Rear wall of a carriage that floats round a beam. Datum: beam centre, x right, z up, in mm.

- Carriage opening: 286 x 334 outside. M6 threads lie at x ±45 and ±120, z ±159.5; 5 mm dowels at (-82, -159) and (82, 159).
- The wall's inner face is 21 from the beam. Three air pads push on it through M12 x 1 studs at (±100, -85) and (0, 85), up to 620 N each. Studs end 46 from the beam and need 6 mm lock nuts outside.
- Drive unit: M6 at x -12 and 122, z -43.5 and 10; 5 mm dowels at z -2. Thrust: 720 N. Its pressure spring, 22.5 across, bears on the wall's outer face at (-5, -23) with 1080 N.
- Read head, 36 x 14, passes through at (-99, 30). Its bracket stands on the outer face, with M4 at x -113 and -85, z -4.
- Air hoses enter at (-20, 128).
- A circuit board, air manifold and cable shelf mount outside.
- Must come off for assembly. 200 a year.

This wall positions bearings and drive, so I mill it from 6061 plate, 286 x 334 mm.

It is 16 mm thick. Its outer face then lies 37 mm from the beam, and each stud stands out 9 mm, enough for the 6 mm nut. The M12 x 1 threads get 16 turns.

Eight M6 screws close the carriage, and two pressed dowels bring the plate back to the same place. For the drive, one dowel hole is round and the other a slot 2 mm longer than wide. This keeps the drive square without demanding an exact hole distance. The drive's spring bears on solid plate.

A 68 x 33 mm window admits the read head, and a 24 mm hole the hoses. A lower window, 120 x 75 mm, saves weight between the pads. Small threads outside hold board, manifold, shelf and the read head's bracket.

The model, in build123d:

```python
"""Back plate."""

from collections import namedtuple
from build123d import *

RIGHT, LEFT, REAR, FRONT, UP, DOWN = (Vector(v) for v in ((1, 0, 0), (-1, 0, 0), (0, 1, 0), (0, -1, 0), (0, 0, 1), (0, 0, -1)))
BOTH = (-1, 1)
HANG = (Align.CENTER, Align.CENTER, Align.MAX)
PITCH = {2.5: 0.45, 3: 0.5, 4: 0.7, 5: 0.8, 6: 1, 8: 1.25, 10: 1.5, 12: 1.75, 16: 2, 20: 2.5}
CORE = {2.5: 2.05, 3: 2.5, 4: 3.3, 5: 4.2, 6: 5, 8: 6.8, 10: 8.5, 12: 10.2}
CLEAR = {3: 3.4, 4: 4.5, 5: 5.5, 6: 6.6, 8: 9, 10: 11, 12: 13.5}
DOWEL = {5: 16, 8: 24, 12: 40}
DOWEL_SLOT = 2  # the second dowel of each pair enters a slot, so much longer than wide


def spots(way, *points):
    """Places on a face that looks along way: a hole goes down from each, and a screw's head stands on it."""
    return [Plane(origin=p, z_dir=way).location for p in points]


def raised(places, height):
    return [p * Pos(0, 0, height) for p in places]


def within(frame, places):
    return [frame * p for p in places]


BRIDGE_Y, CARRIAGE_X, RAM_TOP = 180, -172, 2722
X_RANGE = (-285, 626)
Z_RANGE = (-545, 115)
BUFFER = 20
LONG_STROKE = 24
PAD_T, PAD_GAP, WALL = 16, 5, 16
MID_PAD = 60
INNER, OUTER = PAD_T + PAD_GAP, PAD_T + PAD_GAP + WALL  # a wall's faces, from the guide
STUD_D = 12
Seat = namedtuple("Seat", "d at sprung fed_from")


def seat(d, point, way, tee, sprung=False, fed_from=None):
    """A pad of diameter d at a point of its guide: z looks away from the guide, x is the way of its air port.
    The last pad on a hose has an elbow in place of a tee, and says from which side it is fed."""
    return Seat(d, Plane(origin=point, z_dir=way, x_dir=tee).location, sprung, fed_from)


GUIDE_X = 685
GUIDE_Z = 990
GUIDE_H = 120
FOOT_WALL = 30
FOOT_TOP = GUIDE_H / 2 + INNER + FOOT_WALL
Y_SCALE_X = -77
BEAM_Z = 1910
BEAM_W = 140
BEAM_H = 260
CARRIAGE_L = 286
COLUMN_FACE = CARRIAGE_X + X_RANGE[1] + CARRIAGE_L / 2 + LONG_STROKE
COLUMN_W = 150
COLUMN_X = COLUMN_FACE + COLUMN_W / 2
CARRIAGE_Y, CARRIAGE_Z = BEAM_W / 2 + OUTER, BEAM_H / 2 + OUTER
X_PAD_X, X_PAD_Z = 100, 85
X_SEATS = [s for e in BOTH for s in (  # the ram tips the carriage forward, onto the fixed pads at the lower front and upper rear
    seat(MID_PAD, (e * X_PAD_X, BEAM_W / 2, -X_PAD_Z), REAR, e * RIGHT, sprung=True),
    seat(MID_PAD, (e * X_PAD_X, 0, -BEAM_H / 2), DOWN, e * RIGHT, sprung=True),
    seat(MID_PAD, (e * X_PAD_X, -BEAM_W / 2, -X_PAD_Z), FRONT, e * RIGHT),
    seat(MID_PAD, (e * X_PAD_X, 0, BEAM_H / 2), UP, e * RIGHT, fed_from=FRONT))] + [
    seat(MID_PAD, (0, BEAM_W / 2, X_PAD_Z), REAR, RIGHT), seat(MID_PAD, (0, -BEAM_W / 2, X_PAD_Z), FRONT, RIGHT, sprung=True, fed_from=UP)]
BACK_SCREWS = spots(REAR, *[(x, CARRIAGE_Y - WALL, s * (CARRIAGE_Z - 7.5)) for s in BOTH for x in (-120, -45, 45, 120)])
BACK_DOWELS = spots(REAR, *[(s * 82, CARRIAGE_Y - WALL, s * (CARRIAGE_Z - WALL / 2)) for s in BOTH])
RAM_Y = -200
RAM_W = 80
BREAK_T = 10  # a plate of laminate keeps the Z drive's heat out of the ram
CAP_Z = RAM_TOP + BREAK_T
COLLAR_H = 50
UPSTAND_TOP = CAP_Z + Z_RANGE[0] - BUFFER - BEAM_Z
COLLAR_Z = (UPSTAND_TOP - COLLAR_H / 2 - 250, UPSTAND_TOP - COLLAR_H / 2)
Z_SCALE_Y, X_SCALE_Z, X_READER_X = 29, 30, -99
FEED_HOLE = (-20, 128)
RAIL_Z = -13
MAIN_BEARING = (12, 32, 10, 18.4)
ROLLER_Z = (RAIL_Z - 15, RAIL_Z + 15)
BEARING_Z = (ROLLER_Z[0] - MAIN_BEARING[2], ROLLER_Z[1])
BLOCK_LOW = BEARING_Z[0] - 3
EAR_X = (-65, 85)
MOUNT_Y = 50
DRIVE_SCREWS = spots(FRONT, *[(x, MOUNT_Y, z) for x in (EAR_X[0] + 8, EAR_X[1] - 8) for z in (BLOCK_LOW + 7.5, 20)])
DRIVE_DOWELS = spots(FRONT, *[(x, MOUNT_Y, 8) for x in (EAR_X[0] + 8, EAR_X[1] - 8)])  # they keep the roller square to the travel
X_DRIVE = Plane(origin=(65, CARRIAGE_Y + MOUNT_Y, -10), x_dir=LEFT, z_dir=UP).location  # on the carriage
READER_SCREWS, READER_WALL = spots(UP, *[(s * 14, -34, 0) for s in BOTH]), {"Y": INNER + FOOT_WALL, "X": OUTER}
READER_WINDOW = ((-34, 34), (-22, 11))
Z_READER_Z = 58
BOARD = (76, 56)
BOARD_SCREWS = spots(UP, *[(i * (BOARD[0] / 2 - 4), j * (BOARD[1] / 2 - 4), 0) for i in BOTH for j in BOTH])
MANIFOLD_SCREWS = spots(UP, *[(s * 40, 0, 0) for s in BOTH])
X_CHAIN_END = 40
FOOT = Pos(GUIDE_X, BRIDGE_Y, GUIDE_Z)
COLUMN = FOOT * Pos(COLUMN_X - GUIDE_X, 0, FOOT_TOP)
BRIDGE = Pos(0, BRIDGE_Y, BEAM_Z)
CARRIAGE = BRIDGE * Pos(CARRIAGE_X, 0, 0)
COLLARS = [CARRIAGE * Pos(0, RAM_Y, z) for z in COLLAR_Z]


def frame_at(origin, x, z):
    return Plane(origin=origin, x_dir=x, z_dir=z).location


def seen_from(frame, places):
    """Places of the machine, in a piece's own frame."""
    return within(frame.inverse(), places)


READERS = {"Y": FOOT * frame_at((Y_SCALE_X, 0, GUIDE_H / 2), FRONT, UP), "X": CARRIAGE * frame_at((X_READER_X, BEAM_W / 2, X_SCALE_Z), LEFT, REAR),
           "Z": COLLARS[0] * frame_at((RAM_W / 2, Z_SCALE_Y, Z_READER_Z), DOWN, RIGHT)}
READER_SEATS = {axis: READERS[axis] * Pos(0, 0, wall) for axis, wall in READER_WALL.items()}
BOARDS = {"Y": COLUMN * frame_at((-COLUMN_W / 2, 0, 300), FRONT, LEFT), "X": CARRIAGE * frame_at((-92, CARRIAGE_Y, 112), LEFT, REAR),
          "Z": CARRIAGE * frame_at((92, -CARRIAGE_Y, 125), RIGHT, FRONT)}
MANIFOLDS = {"Column": COLUMN * frame_at((-COLUMN_W / 2, 0, 110), FRONT, LEFT), "Carriage": CARRIAGE * frame_at((66, CARRIAGE_Y, 138), LEFT, REAR)}
X_SHELF_SCREWS = spots(REAR, *[(X_CHAIN_END + x, CARRIAGE_Y, 66) for x in (4, 24)])


def stud_spots(seats, *ways):
    """Where the studs of these pads leave the outer face of their wall."""
    return [s.at * Pos(0, 0, OUTER) for s in seats if any(Plane(s.at).z_dir.dot(w) > 0.9 for w in ways)]


def span(size, middle=0):
    return middle - size / 2, middle + size / 2


def drilled(places, d, depth):
    with Locations(*places):
        Cylinder(d / 2, depth, align=HANG, mode=Mode.SUBTRACT)


def tapped(places, m, depth):
    """A blind thread, with the tap drill three pitches deeper."""
    drilled(places, m, depth)
    drilled(places, CORE[m], depth + 3 * PITCH[m])


def slotted(places, d, travel, depth):
    """Slots along the x of each place."""
    for place in places:
        with BuildSketch(Plane(place)) as slot:
            SlotCenterToCenter(travel, d)
        extrude(slot.sketch, -depth, mode=Mode.SUBTRACT)


def slot_place(pair):
    """The second place of a pair of dowels, with its x toward the first."""
    first, second = pair
    return frame_at(second.position, first.position - second.position, Plane(second).z_dir)


def dowel_slot(pair, d, depth=None):
    """As wide as the dowel, and for half its length unless a depth is given. It sets the angle, and leaves the pair's distance free."""
    slotted([slot_place(pair)], d, DOWEL_SLOT, depth or DOWEL[d] / 2 + 1)


def outline(points, plane=Plane.XY, radius=0):
    """A sketch with straight sides. A point may give the radius of its corner as a third value."""
    with BuildSketch(plane) as sketch:
        with BuildLine():
            Polyline(*[p[:2] for p in points], close=True)
        make_face()
        for p in points:
            if r := p[2] if len(p) > 2 else radius:
                fillet(sketch.vertices().sort_by_distance((p[0], p[1], 0))[0], r)
    return sketch.sketch


def rounded(x, y, radius, plane=Plane.XY):
    return outline([(x[0], y[0]), (x[1], y[0]), (x[1], y[1]), (x[0], y[1])], plane, radius)


def stud_holes(places):
    drilled(places, STUD_D, WALL + 4)  # M12 x 1


def reader_window(axis, frame):
    at = frame.inverse() * READER_SEATS[axis]
    extrude(rounded(*READER_WINDOW, 7, Plane(at)), READER_WALL[axis] - INNER + 6, dir=-Plane(at).z_dir, mode=Mode.SUBTRACT)
    tapped(within(at, READER_SCREWS), 4, 9)


def drive_holes(frame, wall):
    """The screw holes and the round dowel hole go through a wall of this thickness; the dowel slot is blind."""
    drilled(within(frame, DRIVE_SCREWS), 6, wall)
    drilled(within(frame, DRIVE_DOWELS[:1]), 5, wall)
    dowel_slot(within(frame, DRIVE_DOWELS), 5)


face = Plane.XZ.offset(-CARRIAGE_Y)
with BuildPart() as plate:
    extrude(rounded(span(CARRIAGE_L), span(2 * CARRIAGE_Z), 6, face), WALL, dir=FRONT)
    extrude(rounded((-60, 60), (-140, -65), 12, face), WALL, dir=FRONT, mode=Mode.SUBTRACT)
    stud_holes(stud_spots(X_SEATS, REAR))
    drilled(raised(BACK_SCREWS, WALL), CLEAR[6], WALL)
    drilled(spots(REAR, (FEED_HOLE[0], CARRIAGE_Y, FEED_HOLE[1])), 24, WALL)
    drilled(raised(BACK_DOWELS, WALL), 5, WALL)
    reader_window("X", CARRIAGE)
    drive_holes(X_DRIVE, WALL)
    drilled(X_SHELF_SCREWS, 5, WALL)
    tapped(seen_from(CARRIAGE, within(BOARDS["X"], BOARD_SCREWS)), 3, 8)
    tapped(seen_from(CARRIAGE, within(MANIFOLDS["Carriage"], MANIFOLD_SCREWS)), 4, 11)

result = plate.part
```
